A small outdoor operator console has a bent hood of 2 mm mild steel sheet, open at both ends, standing on a flat base. This part closes the end that faces away from the operator. Taken from the middle of the base's top, the hood measures 710 mm across the foot and 635 mm across the top on its outside, and is 212 mm high, with 2 mm radii inside its upper bends. Nothing is mounted on this end; it keeps out rain and steadies the hood. Twenty a year are wanted.

This wall only has to fill the hood's end and hold its shape. A flat plate set inside the hood, flush with its end, does both, and a weld along its edge closes the joint. I cut it by laser from 3 mm S235, the same kind of steel as the hood, so the two weld and paint as one.

The outline follows the hood's inner faces with 0.1 mm of gap, which makes it about 706 mm wide at the foot and 210 mm high. Its upper corners have a 3 mm radius, so they don't foul the 2 mm radii inside the bends. At 3 mm the flat wall is (3/2)³ = 3.4 times as stiff as one of the hood's gauge, for 3.3 kg. It has no holes, since nothing passes through this end.

The model, in CadQuery:

```python
"""Console back, drawn lying flat: x runs across from the middle of its foot, y up from the base's top, z from its outer face into the hood."""

import math
import cadquery as cq

SKIN = 3
COVER_T = 2
CONSOLE = (710, 200, 212)
CONSOLE_TOP_W = 635


def both_halves(half):
    """An outline from its right half, given from the bottom up."""
    return [*half, *[(-x, y) for x, y in reversed(half)]]


def console_outline(inset):
    lean = (CONSOLE[0] - CONSOLE_TOP_W) / 2 / CONSOLE[2]
    half = CONSOLE[0] / 2 - inset * math.hypot(1, lean)
    return both_halves([(half, 0), (half - (CONSOLE[2] - inset) * lean, CONSOLE[2] - inset)])


def console_wall():
    return (
        cq.Workplane("XY")
        .polyline(console_outline(COVER_T + 0.1))
        .close()
        .extrude(SKIN)
        .edges("|Z")
        .edges(">Y")
        .fillet(3)
    )


result = console_wall()
```
